A rotary axis is locked by oil: a ring-shaped piston pushes thin steel sheets against a fixed ring.

What the piston must suit:
- A ring groove between Ø186 and Ø260, 12.2 mm deep, with 1 mm radii in its floor corners. Oil enters through the floor at 3.43 MPa.
- A 0.5 mm diaphragm over the groove's mouth, with a Ø206 bore. Free travel to it is 0.2 mm, and clamping takes 0.15 mm more.
- Friction faces between Ø212 and Ø240. Inside Ø212 the sheets must be free to bend.
- Twelve return springs, Ø7, pass through the diaphragm on Ø250 and push the piston back with about 70 N each.
- No leakage past either wall, over many short strokes.
- 120 a year.

The oil acts on π/4 × (260² − 186²) = 25,900 mm² and gives 89 kN. Pressure belongs only where the friction faces are, so the front has a raised land 1 mm high. With its edges chamfered it bears from Ø214 to Ø238. Inside it the sheets can bend, and outside it the springs find a flat seat.

The ring is 12 mm thick, which leaves the 0.2 mm of travel. It is turned from C45 tube. Its diameters, 259.9 and 186.1 mm, leave 0.05 mm a side.

Each wall is sealed by a 3 mm O-ring in a 4 mm wide groove. The groove floor stands 2.5 mm from the wall, so the cord is squeezed by 17%. The springs' 0.84 kN draws the piston back.

The edges are chamfered 1 mm to clear the radii in the groove's floor.

The model, in CadQuery:

```python
"""Clamp piston, drawn released. It lies on the groove's floor at z = -61.85, and its land faces +z, toward the diaphragm."""

import cadquery as cq

SLIP = 0.1  # play on the diameter: it comes off the piston's outside and is added to its bore
CLAMP_RING_Z, RING_GAP, CLAMP_GAP, DISC_D, DISC_THICK = (-48, -36), 0.05, 0.1, 240, 1  # clamping closes both gaps
DISC_FREE, DISC_RELIEF = (172, 212), 1  # between these diameters the disc bends over to the clamp ring
DISC_Z = CLAMP_RING_Z[0] - RING_GAP - DISC_THICK
DIAPHRAGM_THICK = 0.5
DIAPHRAGM_Z = DISC_Z - CLAMP_GAP - DIAPHRAGM_THICK
PISTON_D, PISTON_THICK = (186, 260), 12  # 89 kN at 3.43 MPa, 84 net: two faces at a friction of 0.1 hold 1900 N m
PISTON_CORNER = 1  # radius of the floor corners of the cylinder's ring groove, and the piston's chamfer that clears them
PISTON_LIFT = 0.2  # the springs draw it so far back from the diaphragm
PISTON_Z = DIAPHRAGM_Z - PISTON_LIFT - PISTON_THICK
CORD, CORD_GROOVE, CORD_DEPTH = 3, 4, 2.5

PISTON_FACE = PISTON_Z + PISTON_THICK
PISTON_SEAL_Z = PISTON_Z + 4
PISTON_SEAL_BORES = (PISTON_D[0] + 2 * CORD_DEPTH - 2 * CORD, PISTON_D[1] - 2 * CORD_DEPTH)

bore_r = (PISTON_D[0] + SLIP) / 2
outer_r = (PISTON_D[1] - SLIP) / 2
shoulder_z = PISTON_FACE - DISC_RELIEF

# the land is as high as its chamfers, so they run right down to the shoulders
piston = (
    cq.Workplane("XZ")
    .polyline([
        (bore_r + PISTON_CORNER, PISTON_Z),
        (outer_r - PISTON_CORNER, PISTON_Z),
        (outer_r, PISTON_Z + PISTON_CORNER),
        (outer_r, shoulder_z - PISTON_CORNER),
        (outer_r - PISTON_CORNER, shoulder_z),
        (DISC_D / 2, shoulder_z),
        (DISC_D / 2 - PISTON_CORNER, PISTON_FACE),
        (DISC_FREE[1] / 2 + PISTON_CORNER, PISTON_FACE),
        (DISC_FREE[1] / 2, shoulder_z),
        (bore_r + PISTON_CORNER, shoulder_z),
        (bore_r, shoulder_z - PISTON_CORNER),
        (bore_r, PISTON_Z + PISTON_CORNER),
    ])
    .close()
    .revolve(360, (0, 0, 0), (0, 1, 0))
)

# cord grooves, outside and in the bore
groove_plane = cq.Workplane("XY", origin=(0, 0, PISTON_SEAL_Z - CORD_GROOVE / 2))
outer_groove = groove_plane.circle(PISTON_D[1] / 2).circle(PISTON_SEAL_BORES[1] / 2).extrude(CORD_GROOVE)
inner_groove = groove_plane.circle(PISTON_SEAL_BORES[0] / 2 + CORD).circle(PISTON_D[0] / 2).extrude(CORD_GROOVE)

result = piston.cut(outer_groove).cut(inner_groove)
```
